- It holds an upright acoustic release, a tube of 130 mm diameter, to a horizontal rail of a lander's frame.
- The tube's axis stands 84 mm off the rail's face.
- Two M8 bolts pass through the rail, 90 mm to each side of the axis.
- Two M8 screws come down parallel to the tube, 53.7 mm to each side of its axis and 53.7 mm toward the rail. They end in rods that carry the release from below.
- Load along the tube: 24 kg of release, and a rope that the lander's ballast draws with 190 N at rest; a 2.7 g snatch multiplies both, to 1.15 kN together.
- The tube must not be scratched, and must come out for service.
- Sea water; 2 to 50 °C.
- Four a year.

A clamp of black polyethylene, 50 mm thick, grips the titanium tube without marking it or corroding against it. Four a year are routed from plate and drilled on edge.

The bore is 130 mm with a 12 mm wall round the tube's free side. A 3 mm slit opens one flank at the height of the axis, so one of the two bolts that fix the saddle to the rail also closes it on the tube. The bolts' seats stand 30 mm beyond the axis, on ears that make it 210 mm wide.

Friction alone may not carry the release: in the sun the bore grows by 0.6%, 0.8 mm, and the grip slackens. So two 9 mm holes run through the thickness for the screws of the hanging rods. Each screw's washer spreads 0.57 kN over 137 mm², 4.2 MPa, which polyethylene bears. A 6.5 mm web is left between these holes and the bore.

The part in FreeCAD (millimetres):

```python
"""Release saddle."""

import math
import FreeCAD as App
import Part
from FreeCAD import Vector

CLEAR = {2: 2.4, 3: 3.4, 4: 4.5, 5: 5.5, 6: 6.6, 8: 9, 10: 11, 12: 13, 20: 22}  # clearance holes for metric screws
RELEASE_D = 130
CAGE_R = 76
HOUSING_D = 180
SADDLE_SLIT, SADDLE_WALL, SADDLE_BLEND = 3, 12, 7
SADDLES = {  # bore, width, height of the axis, thickness, and the bolts' seats above the axis
    "Release saddle": (RELEASE_D, 210, 84, 50, 30),
    "Housing saddle": (HOUSING_D, 240, 105, 40, 45),
    "Camera saddle": (90, 140, 65, 50, 40),
    "Probe saddle": (60, 110, 50, 50, 35),
    "Compensator saddle": (110, 160, 75, 50, 40),
}
SADDLE_EDGE = 15  # from a saddle's end to its bolt
ALONG_Y = Vector(0, -1, 0)


def polar(radius, count, start=0):
    return [(radius * math.cos(math.radians(start + 360 * k / count)), radius * math.sin(math.radians(start + 360 * k / count))) for k in range(count)]


def saddle_bolt_x(name):
    return SADDLES[name][1] / 2 - SADDLE_EDGE


def saddle_outline(name):
    bore, width, height, _, shoulder = SADDLES[name]
    radius = bore / 2 + SADDLE_WALL

    # The blend touches the shoulder from above and the round from outside
    blend_z = shoulder + SADDLE_BLEND
    blend_x = math.sqrt((radius + SADDLE_BLEND) ** 2 - blend_z ** 2)
    centre = Vector(blend_x, 0, blend_z)
    inward = centre * (-1 / centre.Length)
    middle = centre + (inward + Vector(0, 0, -1)).normalize() * SADDLE_BLEND
    top = centre + inward * SADDLE_BLEND

    right_foot = Vector(blend_x, 0, shoulder)
    left_foot = Vector(-blend_x, 0, shoulder)
    left_middle = Vector(-middle.x, 0, middle.z)
    left_top = Vector(-top.x, 0, top.z)
    corners = [
        left_foot,
        Vector(-width / 2, 0, shoulder),
        Vector(-width / 2, 0, -height),
        Vector(width / 2, 0, -height),
        Vector(width / 2, 0, shoulder),
        right_foot,
    ]
    edges = [Part.LineSegment(a, b).toShape() for a, b in zip(corners, corners[1:])]
    edges += [
        Part.Arc(right_foot, middle, top).toShape(),
        Part.Arc(top, Vector(0, 0, radius), left_top).toShape(),
        Part.Arc(left_top, left_middle, left_foot).toShape(),
    ]
    return Part.Face(Part.Wire(edges))


def make_saddle(name):
    """A slit clamp on its foot, with the clamped unit's axis along y."""
    bore, width, height, thickness, shoulder = SADDLES[name]
    saddle = saddle_outline(name).translated(Vector(0, -thickness / 2, 0)).extrude(Vector(0, thickness, 0))
    saddle = saddle.cut(Part.makeCylinder(bore / 2, 2 * thickness, Vector(0, thickness, 0), ALONG_Y))
    saddle = saddle.cut(Part.makeBox(width, thickness, SADDLE_SLIT, Vector(0, -thickness / 2, -SADDLE_SLIT / 2)))
    for x in (-saddle_bolt_x(name), saddle_bolt_x(name)):
        saddle = saddle.cut(Part.makeCylinder(CLEAR[8] / 2, height + shoulder + 2, Vector(x, 0, -height - 1)))
    return saddle


HANGERS = polar(CAGE_R, 4, 45)[2:]  # two rods hang a release from its saddle, by the ears of its lower clamp

saddle = make_saddle("Release saddle")
thickness = SADDLES["Release saddle"][3]
for x, z in HANGERS:
    saddle = saddle.cut(Part.makeCylinder(CLEAR[8] / 2, 2 * thickness, Vector(x, thickness, z), ALONG_Y))

result = saddle
Part.show(result)
```
